The robot's emergency stop button needs a lid to sit in. The lid closes an 86 mm round hole in a 1.5 mm aluminium deck; take the deck's outer face and the hole's centre as datum. Three M3 clinch nuts lie under the deck on a 98 mm circle, at 90, 210 and 330°.

The button has a 22 mm threaded neck, with its nut underneath, and stands on a loose yellow collar 66 mm across. Both go in the middle. People hit it with the palm, so reckon with 100 N straight down, and nothing may stand up that catches a sleeve.

Four hundred a year have the button. Another 2,000 holes of the same size on the same robots need lids with other fittings or none, so think about the tooling.

The tooling settles the process. One two-part mould makes a plain ABS lid for all 2,400 holes, and this version is then bored to 22.3 mm for the button.

The lid is 112 mm across, so it rests on 13 mm of deck all round the hole. It is 3 mm thick, less 0.4 mm where the collar sits. A blow comes in at the button's neck, and the loose collar bends along with the lid, so I leave its help out. The lid then has 32 mm to span, from its bore to the edge of the hole. As a ring held up at that edge, it takes a bending moment of about 36 N·mm per mm at the bore under 100 N. That makes 6 × 36 / 2.6² = 32 MPa, and ABS yields at about 40 MPa, so the lid holds, with a modest margin.

A shallow dish, 68 mm wide and 0.4 mm deep, keeps the loose collar central. Underneath, a thin skirt 2.5 mm deep and 85.4 mm across centres the lid in its hole with 0.3 mm to spare. Its outside tapers, so it finds its way in.

The three M3 screws are countersunk flush and the outer edge is bevelled, so no sleeve can catch.

The model, in build123d:

```python
"""Stop cover."""

from math import cos, radians, sin
from build123d import *

CLEAR = {2: 2.4, 2.5: 2.9, 3: 3.4, 4: 4.5, 5: 5.5, 8: 9}
CSK_HEAD = 2.24  # ISO 10642 head, in screw diameters
STATION_HOLE = 86
COVER_D, COVER_T, COVER_SKIRT, COVER_DISH = 112, 3, 2.5, (68, 0.4)
COVER_FACE = COVER_T - COVER_DISH[1]
COVER_PCD, COVER_ANGLES = 98, (90, 210, 330)  # flush screws
STOP_HOLE = 22.3
CUT = Mode.SUBTRACT


def polar(r, angle, z=0):
    return Vector(r * cos(radians(angle)), r * sin(radians(angle)), z)


def ring_of(r, angles, z=0):
    return [polar(r, a, z) for a in angles]


def turned(profile):
    """The solid that an outline of (radius, z) points sweeps about Z."""
    with BuildPart() as p:
        with BuildSketch(Plane.XZ):
            with BuildLine():
                Polyline(*profile, close=True)
            make_face()
        revolve(axis=Axis.Z)
    return p.part


def rod(d, z0, z1, bore=0):
    return turned([(bore / 2, z0), (d / 2, z0), (d / 2, z1), (bore / 2, z1)])


def countersunk(d, depth, sunk=0):
    """A hole for an ISO 10642 screw from z = 0 down."""
    head, hole = CSK_HEAD * d / 2 + sunk, CLEAR[d] / 2
    return turned([(0, 0), (head, 0), (hole, hole - head), (hole, -depth), (0, -depth)])


def cover_screws(z=0):
    return ring_of(COVER_PCD / 2, COVER_ANGLES, z)


def make_round_cover():
    """Dished lid with a rim that centres it in a station hole. The sheet's outer face is z = 0."""
    r, skirt, dish = COVER_D / 2, STATION_HOLE / 2 - 0.3, COVER_DISH[0] / 2
    with BuildPart() as p:
        add(turned([(0, COVER_FACE), (dish, COVER_FACE), (dish + 2, COVER_T), (r - 1.2, COVER_T), (r - 0.1, COVER_T - 1), (r, 0),
                    (skirt, 0), (skirt - 0.3, -COVER_SKIRT), (skirt - 1.4, -COVER_SKIRT), (skirt - 1.5, 0), (0, 0)]))
        add([Pos(at) * countersunk(3, COVER_T) for at in cover_screws(COVER_T)], mode=CUT)
    return p.part


d = STOP_HOLE

with BuildPart() as p:
    add(make_round_cover())
    add(rod(d, 0, COVER_T), mode=CUT)

result = p.part
```
